Where an aileron is cut into a drone's outer wing, the wing's hollow section is left open at the back and twists easily. This part closes it.

1. It stands across the wing between two ribs whose facing sides are 431.5 mm apart.
2. It is glued to the upper and lower skins, each 1.2 mm thick. The lower is flat. The upper slopes down toward the rear, about 13 degrees against the lower.
3. Measured from the aileron's hinge: the aileron's nose turns on a radius of 8 mm, and the skins end 10.5 mm ahead. There the wing is about 18.5 mm thick outside.
4. Full aileron at 35 m/s twists the wing with about 15 N m. The closed section encloses at least 7,000 mm².
5. Damp air reaches it.

There are two ailerons a wing, so 160 parts a year.

To stop the twist, the open section needs only a thin wall in shear. The shear flow is 15,000 / (2 × 7,000) = 1.1 N/mm, or about 0.5 MPa in a 2 mm sheet. Strength is no issue; 2 mm makes the strip stiff enough to stand upright while it is glued.

Phenolic laminate takes up little water and bonds well. The part is a plain rectangle routed from sheet, 430.3 mm long and about 16 mm high. It leaves 0.6 mm at each rib, so it drops in without fitting.

The height is set at the rear face, where the sloping upper skin is lowest. The glue there is 0.1 mm thick, and about half a millimetre more at the front face. A bevel would save that glue but add a set-up.

The rear face goes 0.3 mm inside the skins' edge, which keeps 2.8 mm from the aileron's nose.

The model, in CadQuery:

```python
"""Aileron web, lying flat: x runs along the hinge, y up from the web's lower edge, and z forward from the middle of its thickness, which stands 11.8 mm ahead of the hinge."""

import cadquery as cq

SEAM = 0.3  # gap between neighbouring panels
RIB = 3
WEB = 2
SURFACE_PITCH = 434.5

deep = 15.9

result = cq.Workplane("XY").box(SURFACE_PITCH - RIB - 4 * SEAM, deep, WEB, centered=(True, False, True))
```
